The pouch cell in our mini drone lies face up beneath a circuit board full of solder joints. Bare metal must never reach the pouch, even after a crash or when the cell has swollen by 0.6 mm.

The cell is 17 mm wide, and its edges are rounded by 0.8 mm. The raised part of its upper face is 16 mm long, rounded at the front and ending in a step down at the back. The board's underside is 3.3 mm above that face, and its tallest part hangs down 1.9 mm. A 10 × 10 mm adhesive foam pad will be stuck on top of whatever you design and will pull on it. One per drone, 100,000 a year, applied by hand.

A thin, tough insulator is all that fits here. I use adhesive polyester film, 0.2 mm thick and die cut.

With the film on, the tallest part of the board is 3.3 − 1.9 − 0.2 = 1.2 mm away, and still 0.6 mm when the cell has swollen. The film is 17 × 16 mm, as wide and as long as the raised part. One of 15.4 × 14 mm, only as wide as the flat between the rounded edges (17 − 2 × 0.8) and with a little room at both ends for placing by hand, would leave 1 mm of pouch bare at each end and 0.8 mm along each side, and if a crash squeezes the foam, a solder joint could touch the pouch there. The film is laid flat, so that it juts out 0.8 mm over the rounded edges; pressed down onto them, it would have to bend over a curve and could lift. This size leaves no room for a crooked hand, so the cell lies in a simple nest whose walls line up the film with the cell's sides and front. The foam pad lands wholly on the film and pulls on its adhesive, not on an edge. Corners of 1 mm radius are less likely to peel than sharp ones. At the back they leave at most 0.4 mm bare at each tip, where the pouch's edge is already rounding down, away from the board.

The part in CadQuery (millimetres):

```python
"""Insulating tape."""

import cadquery as cq

TAPE_W, TAPE_L, TAPE_T = 17, 16, 0.2  # the cell's full raised part: laid flat, it juts out over the rounded edges
PAD_CORNER = 1
width = TAPE_W
length = TAPE_L
thickness = TAPE_T

result = (
    cq.Workplane("XY")
    .rect(width, length)
    .extrude(thickness)
    .edges("|Z")
    .fillet(PAD_CORNER)
)
```
